A folding drone arm must click into place, open and folded. This part supplies the click at each of four hinges.
- The arm's root is a drum 9 mm across, with notches 0.45 mm deep and of 1.8 mm radius.
- Two posts stand beside it. Their slots are 0.75 mm wide, and the bearing faces lie 5.45 mm from the hinge axis, 7.5 mm to one side of it and 12.7 mm to the other.
- Each slot runs 1.15 mm outward from the near edge of its bearing face and is closed there, which keeps the part in place lengthwise.
- Between the slots' floor and the pegs above there is 3.75 mm.
- Press into the notch with about 6 N, and let the arm pass between notches when pushed by hand.
- Left and right hinges are mirrored; one part for all is wanted. 400,000 a year, fitted without tools.

A leaf spring on two supports suits posts like these. I take 301 spring strip, 0.35 mm thick and 3.6 mm high, which leaves 0.15 mm under the pegs.

On spans of 7.5 and 12.7 mm its stiffness is 16.6 N/mm. The nose therefore reaches 0.35 mm past the notch's floor, for 5.8 N. Between notches it is lifted by 0.8 mm, to 13 N. The stress is then 63 N·mm / 0.0735 mm³ = 850 MPa, which hard-rolled strip takes.

The nose stands 1.4 mm out, with 45° flanks and an outer radius of 1.75 mm, just under the notch's 1.8. The ends run straight for 1 mm past the bearing points and lie loose in the slots, so nothing is fastened.

Top and bottom are alike, so the leaf turns over for the mirrored hinge. It is blanked and bent three times in one stamping run.

CAD program (OpenSCAD, mm):

```openscad
// Detent leaf.

$fn = 96;

LEAF_T = 0.35;
LEAF_H = 3.6;
LEAF_NOSE = 1.4;
LEAF_BEND = 1.4;
LEAF_SPANS = [-7.5, 12.7];
LEAF_END = 1;

mid = LEAF_T / 2;
bend_r = LEAF_BEND + mid;
peak = LEAF_NOSE + mid + bend_r * (sqrt(2) - 1);
bend_y = peak - mid + bend_r * tan(22.5);

function arc(c, r, a0, a1) =
    let (n = ceil(abs(a1 - a0) * $fn / 360))
    [for (i = [0 : n]) let (a = a0 + (a1 - a0) * i / n) c + r * [cos(a), sin(a)]];

// The detent leaf's middle line, moved by d towards +x; its back lies on x = 0 and its nose points to +x.
function leaf_line(d) = concat(
    [[mid + d, LEAF_SPANS[0] - LEAF_END]],
    arc([mid + bend_r, -bend_y], bend_r - d, 180, 135),
    arc([peak - bend_r * sqrt(2), 0], bend_r + d, -45, 45),
    arc([mid + bend_r, bend_y], bend_r - d, 225, 180),
    [[mid + d, LEAF_SPANS[1] + LEAF_END]]
);

function reverse(pts) = [for (i = [len(pts) - 1 : -1 : 0]) pts[i]];

module detent_leaf() {
    linear_extrude(height = LEAF_H, center = true)
        polygon(concat(leaf_line(mid), reverse(leaf_line(-mid))));
}

detent_leaf();
```
